Four of these join the panels of each bookcase case, 4,000 a year, and the lower ones pass up to 260 N from an upright panel into a level one. Both panels are 12 mm thick, lie flush with the case's outer faces and end 16 mm short of the outer corner; the case is 350 mm deep. From mid-depth, 6 mm dowels stand out 12 mm from the level panel at ±48 and ±144 mm and from the upright one at ±32 and ±128, on the middle of each panel. A thin back crosses the inside of the corner, and its edge, rounded there to a hollow of 6 mm radius, comes to 14.7 mm from both outer faces. Hands and clothes brush the outer edges.

The space left by the two panels is 16 mm square, and the strip fills it over the full 350 mm. It is solid beech with the grain along its length, so it hardly moves against the panels it is glued to. It is crosscut from planed stock.

Two adjacent faces have four dowel holes each, 6 mm in diameter and 12 deep, with 4 mm of wood behind them. The two rows cross inside the strip, but they are staggered by 16 mm, so 10 mm of wood stays between holes. Each row is symmetrical about the middle, and one piece serves all four corners. The 260 N is about 65 N a dowel, or 2.3 MPa in shear.

The inner edge is bevelled by 4 mm, from panel face to panel face. A square edge would hit the rounded corner of the back; the bevel clears it by about 1 mm in the middle, but by only 0.3 mm at the bevel's own two edges. The other edges are rounded to 1.5 mm for the hand.

The part in FreeCAD (millimetres):

```python
"""Corner strip."""

import FreeCAD as App
import Part
from FreeCAD import Vector

DEPTH = 350
T = 12
STRIP, STRIP_R = 16, 1.5
BEVEL = STRIP - T  # of the strip's inner edge, from panel to panel
DOWEL_D = 6
STRIP_BORE = 12
LEVEL_DOWELS, UPRIGHT_DOWELS = (-144, -48, 48, 144), (-128, -32, 32, 128)

corner = Vector(-DEPTH / 2, -STRIP / 2, STRIP / 2)
bevel = Part.Face(
    Part.makePolygon(
        [
            corner + Vector(0, BEVEL, 0),
            corner + Vector(0, 0, BEVEL),
            corner + Vector(0, -BEVEL, 0),
            corner + Vector(0, 0, -BEVEL),
            corner + Vector(0, BEVEL, 0),
        ]
    )
).extrude(Vector(DEPTH, 0, 0))

strip = Part.makeBox(DEPTH, STRIP, STRIP, Vector(-DEPTH / 2, -STRIP / 2, -STRIP / 2))
strip = strip.makeFillet(STRIP_R, strip.Edges)
strip = strip.cut(bevel)

for x in LEVEL_DOWELS:
    start = Vector(x, -STRIP / 2, (T - STRIP) / 2)
    strip = strip.cut(Part.makeCylinder(DOWEL_D / 2, STRIP_BORE, start, Vector(0, 1, 0)))

for x in UPRIGHT_DOWELS:
    start = Vector(x, (STRIP - T) / 2, STRIP / 2)
    strip = strip.cut(Part.makeCylinder(DOWEL_D / 2, STRIP_BORE, start, Vector(0, 0, -1)))

result = strip
Part.show(result)
```
